We need the end cap of a gas-spring balancer that helps to hold up a robot's arm. Take the piston rod's axis as datum, x across and y upright.

- The rod is 24 mm thick and slides through the cap in a plain bush, 27 mm outside and 25 mm long.
- Two gas springs push outwards on the cap's inner face at x ±40, with up to 10.5 kN each. Their tubes are 50 mm across, with an M8 thread in the end, and must not wander sideways.
- Two 16 mm tie rods at y ±35 hold the cap back. They have M10 threads in their ends.
- A sheet hood wraps round the cap. Inside, it is 186 mm wide with 30 mm corners, and its back lies at y +47. Two M5 screws come through that back at x ±40, 12.5 mm from the hood's edge.

Yearly need: 300.

The springs push at x ±40 while the ties hold at x = 0, so the cap bends across its middle. I make it from 25 mm S235 plate, as thick as the bush is long, 186 × 94 mm with 30 mm corners to fill the hood.

Through the bore and both tie holes, 94 − 27 − 2 × 11 = 45 mm of width is left. The stress there is 10,500 × 40 / (45 × 25² / 6) = 90 MPa, well under the steel's yield of about 225 MPa.

Round seats, 51 mm across and 5 mm deep, keep the spring tubes in place and leave 20 mm under the M8 screws. Between each seat and the bush's bore only 1 mm of metal remains over those 5 mm. I accept that, as the other 20 mm hold the bush fully.

The outline is cut from plate; seats and bore are milled. The hood's two M5 threads go into the long edge at half thickness.

CAD program (FreeCAD, mm):

```python
"""Balancer end. The origin lies on the rod's axis, 323 mm inside the cap's inner face; z points outwards."""

import math
import FreeCAD as App
import Part
from FreeCAD import Vector

BALANCER_W, BALANCER_H, BALANCER_CORNER, BALANCER_LENGTH = 186, 94, 30, 348
END_T = 25
HOOD_T = 1.5
TIE_Z = 35
SPRING_X = 40
SPRING_D = 50
SPRING_SEAT = 5
ROD_BUSH = 27


def both(size):
    return (-size, size)


def rod(d, z0, z1, x=0, y=0):
    return Part.makeCylinder(d / 2, z1 - z0, Vector(x, y, z0))


PITCHES = {3: 0.5, 4: 0.7, 5: 0.8, 6: 1, 8: 1.25, 10: 1.5, 12: 1.75, 16: 2, 20: 2.5}
TAP_DRILLS = {3: 2.5, 4: 3.3, 5: 4.2, 6: 5, 8: 6.8, 10: 8.5, 12: 10.2, 16: 14, 20: 17.5}
CLEARANCES = {3: 3.4, 4: 4.5, 5: 5.5, 6: 6.6, 8: 9, 10: 11, 12: 13.5, 16: 17.5}


def tapped(x, y, z, size, thread, lead=1.5):
    """A blind tapped hole, going along -y from the given point."""
    r, depth = TAP_DRILLS[size] / 2, thread + 2 * PITCHES[size]
    tip = depth + r * math.tan(math.radians(31))
    profile = [(0, -lead), (size / 2, -lead), (size / 2, thread), (r, thread), (r, depth), (0, tip), (0, -lead)]
    face = Part.Face(Part.makePolygon([Vector(x + a, y - b, z) for a, b in profile]))
    return face.revolve(Vector(x, y, z), Vector(0, 1, 0), 360)


END_Z = BALANCER_LENGTH - END_T
SPRING_END = END_Z + SPRING_SEAT
HOOD_THREAD = math.ceil(10 - HOOD_T + 2 * PITCHES[5])

end = Part.makeBox(BALANCER_W, BALANCER_H, END_T, Vector(-BALANCER_W / 2, -BALANCER_H / 2, END_Z))
end = end.makeFillet(BALANCER_CORNER, [e for e in end.Edges if e.BoundBox.ZLength > END_T / 2])

holes = [rod(ROD_BUSH, END_Z - 1, BALANCER_LENGTH + 1)]
holes += [rod(CLEARANCES[10], END_Z - 1, BALANCER_LENGTH + 1, y=y) for y in both(TIE_Z)]
holes += [tapped(x, BALANCER_H / 2, BALANCER_LENGTH - END_T / 2, 5, HOOD_THREAD) for x in both(40)]
for x in both(SPRING_X):
    end = end.cut(rod(SPRING_D + 1, END_Z - 1, SPRING_END, x))
    holes.append(rod(CLEARANCES[8], SPRING_END - 1.5, BALANCER_LENGTH + 1, x))
for hole in holes:
    end = end.cut(hole)

result = end.removeSplitter()
Part.show(result)
```
